- Presses the home switch of a turntable as it comes round. Datum: the fixing point on the deck's rim, x outward, z up.
- Deck: 7 mm thick, z -3.5 to 3.5. It has a pocket 8.2 mm wide and 1.5 deep, with an M3 thread along x in its floor at x 0.
- Under the deck lies a toothed wheel that turns with it, from z -13.5 to -3.5. It reaches out to x 6.5.
- A fixed lid lies at z -18.5.
- The switch's lever is 3.6 mm wide, from z -17.1 to -13.5. It must be pushed outward to x 11.5, and meets this part from the side. It slopes inward from its hinge to a free tip at about x 9; this part comes from the hinge end, and goes back the same way.
- Force: about 1 N. 100 a year, in a classroom.

The lever sits lower than the wheel's underside, so the flag has to reach out over the teeth and then down. That makes an L: an arm 11.5 mm long, and a leg 4.3 mm thick that ends at z -16.5. The leg covers 3 mm of the lever's width, clears the lid by 2 mm and passes 0.7 mm outside the teeth.

It is printed solid in PETG, lying on its side. The layers then follow the bend, and the leg can't split off at the corner.

It is 8 mm wide and sits in the deck's pocket, which keeps it from turning on its single screw. The screw runs the whole length of the arm through a 3.4 mm hole. The leg's outer upright edges have 1 mm chamfers, so the sloping lever rides up over a blunted edge as the flag comes from the hinge end. From the other end it would not: the chamfer starts at x 10.5, and the leg's flat side would strike the lever's tip at x 9.

The model, in CadQuery:

```python
"""Turn flag. Reaches over the gear and down to the turn switch; the origin lies on its screw, at the deck."""

import cadquery as cq

CLEAR = {2: 2.3, 2.9: 3.2, 3: 3.4, 3.9: 4.4, 4: 4.5, 5: 5.5}
DECK_T = 7
TURN_FLAG_W = 8
TURN_FLAG_R = 62
TURN_FLAG_SEAT = 50.5
TURN_FLAG_DROP = 13

out, top, leg = TURN_FLAG_R - TURN_FLAG_SEAT, DECK_T / 2, 4.3
flag = (
    cq.Workplane("XZ")
    .polyline([(0, top), (0, 0.2 - top), (out - leg, 0.2 - top), (out - leg, -top - TURN_FLAG_DROP), (out, -top - TURN_FLAG_DROP), (out, top)])
    .close()
    .extrude(TURN_FLAG_W / 2, both=True)
    .edges("|Z and >X")
    .chamfer(1)
    .faces("<X")
    .workplane(origin=(0, 0, 0))
    .hole(CLEAR[3])
)

result = flag
```
